Design the front tube of a small electric cylinder, of which a robot forearm holds 19. A screw turns inside it and drives a nut that must slide without turning. Heights count from the tube's foot.

- Motor housing: a 9.96 mm spigot enters the foot by 9.9 mm, and is held by two 2 mm cross pins at 3.2 mm.
- Two thrust bearings, 3 x 8 x 3.5 mm, pass the screw's force into the tube, up to 650 N either way.
- Nut: 9.5 mm across, stroke 20 mm. Its lug, 2.44 mm wide and 3 mm high, reaches 5.8 mm from the axis; its lower edge starts at 23.5 mm.
- A plastic rod guide closes the top at 51.5 mm, plugs in by 4 mm and is pinned with 1.5 mm.
- A circuit board lies 6.1 mm from the axis, over the lug; the next cylinders stand 14 mm away.
- 190,000 a year.

Everything here is round except the way for the lug, so the tube is turned from 12 mm bar in two chuckings. 6061-T6 cuts cleanly and is anodised afterwards. At 12 mm it clears the board by 0.1 mm and leaves 2 mm to the next cylinder.

A 2 mm rib, 10 mm above the foot, stands between the two bearings, so one takes pull and the other push. Its shear is 650 / (π x 8 x 2) = 13 MPa. Above it a shallow 8.05 mm seat centres the upper bearing, and a 9.6 mm bore takes the nut.

A 2.5 mm slot, milled open to the top, guides the lug. Being open, it lets the nut in from above, and the rod guide closes it.

Pull leaves through the two cross pins, where the wall is 1 mm: 325 N / (2 x 1) = 163 MPa of bearing pressure. This is the most loaded spot.

The part in build123d (millimetres):

```python
"""Barrel. Its rib stands between the two thrust bearings; its slot keeps the nut from turning.
Heights here count from the cylinder's foot; the tube's own foot lies at z = 50."""

import math
from build123d import *

Z = Vector(0, 0, 1)
PIN_TIGHT = 0.02
PIN_FREE = 0.02
TUBE_D = 12
SPIGOT_D = 10
JOINT_Z, THRUST, THRUST_WASHER, CHAMBER_D = (50, 60), (3, 8, 3.5), 1, 8.05  # F3-8M: 930 N static, against 390 N from a tendon and 650 N from the wrist
CROSS_PIN = (2, 3)
CROSS_PIN_Z = (10, 53.2)
CROSS_PIN_ANGLES = (150, 330)
BARREL_BORE, RIB_Z, RIB_BORE, BARREL_TOP = 9.6, 62, 3.6, 101.5
NUT_L = 10
GUIDE_IN = 4
CUSHION = 1
NUT_Z = RIB_Z + THRUST[2] + CUSHION  # the nut's foot with the rod drawn in
SLOT = 2.5
LUG_H = 3
SLOT_Z = NUT_Z + NUT_L - LUG_H - 0.5  # the centre of the slot's end
GUIDE_PIN = (1.5, 4)
GUIDE_PIN_ANGLE = CROSS_PIN_ANGLES[0]


def polar(r, angle):
    return r * math.cos(math.radians(angle)), r * math.sin(math.radians(angle))


def hole(at, along, d, depth, **more):
    return dict(at=[round(v, 3) for v in at], along=[round(v, 5) for v in along], d=d, depth=round(depth, 2), **more)


def drill(holes):
    """Cuts the holes into the piece that is being built."""
    bores = [(h, h.get("ream", h["d"]), h["depth"]) for h in holes]
    threads = [(h, h["tap"], h["tap_depth"]) for h in holes if "tap" in h]
    for group in filter(None, (bores, threads)):
        add([Solid.make_cylinder(d / 2, depth + 0.2, Plane(h["at"], z_dir=h["along"]).offset(-0.2)) for h, d, depth in group], mode=Mode.SUBTRACT)
    for h in filter(lambda h: "countersink" in h, holes):
        wide, narrow = h["countersink"] / 2 + 0.3, h["d"] / 2 - 0.1
        add(Solid.make_cone(wide, narrow, wide - narrow, Plane(h["at"], z_dir=h["along"]).offset(-0.3)), mode=Mode.SUBTRACT)


def machined(casting, holes, cuts=()):
    with BuildPart() as piece:
        add(casting)
        for cut in cuts:
            add(cut, mode=Mode.SUBTRACT)
        drill(holes)
    return piece.part


def turned(*profile):
    """A round piece about z from its outline of (diameter, z)."""
    with BuildPart() as piece:
        with BuildSketch(Plane.XZ):
            Polygon(*[(d / 2, z) for d, z in profile], align=None)
        revolve(axis=Axis.Z)
    return piece.part


def radial(angle, z, d, depth, **more):
    way = Vector(*polar(1, angle))
    return hole(way * (TUBE_D / 2) + Z * z, -way, d, depth, **more)


def cross_pin_holes(z, tight, turn=0):
    """A pin is tight in the outer tube, and a slip fit in the spigot."""
    return [radial(angle + turn, z, CROSS_PIN[0] - 0.2, CROSS_PIN[1] + 1.2, ream=round(CROSS_PIN[0] + (-PIN_TIGHT if tight else PIN_FREE), 2)) for angle in CROSS_PIN_ANGLES]


def open_slot(angle, width, end, mouth):
    """Milled through a tube's wall, from its mouth to a round end about that height."""
    with BuildPart() as slot:
        with BuildSketch(Plane((0, 0, (end + mouth) / 2), x_dir=Z, z_dir=(*polar(1, angle), 0))):
            SlotCenterToCenter(abs(mouth - end), width)
        extrude(amount=TUBE_D)
    return slot.part


def guide_pin_hole(z, d, **more):
    return radial(GUIDE_PIN_ANGLE, z - GUIDE_IN / 2, d, 4.5, **more)


def barrel_holes():
    return [*cross_pin_holes(CROSS_PIN_Z[1], True), guide_pin_hole(BARREL_TOP, GUIDE_PIN[0] - 0.2, ream=GUIDE_PIN[0] - PIN_TIGHT)]


seat = RIB_Z + THRUST_WASHER
tube = turned((SPIGOT_D, JOINT_Z[0]), (TUBE_D, JOINT_Z[0]), (TUBE_D, BARREL_TOP), (BARREL_BORE, BARREL_TOP), (BARREL_BORE, seat), (CHAMBER_D, seat), (CHAMBER_D, RIB_Z),
              (RIB_BORE, RIB_Z), (RIB_BORE, JOINT_Z[1]), (SPIGOT_D, JOINT_Z[1]))

result = machined(tube, barrel_holes(), [open_slot(0, SLOT, SLOT_Z, BARREL_TOP)])
```
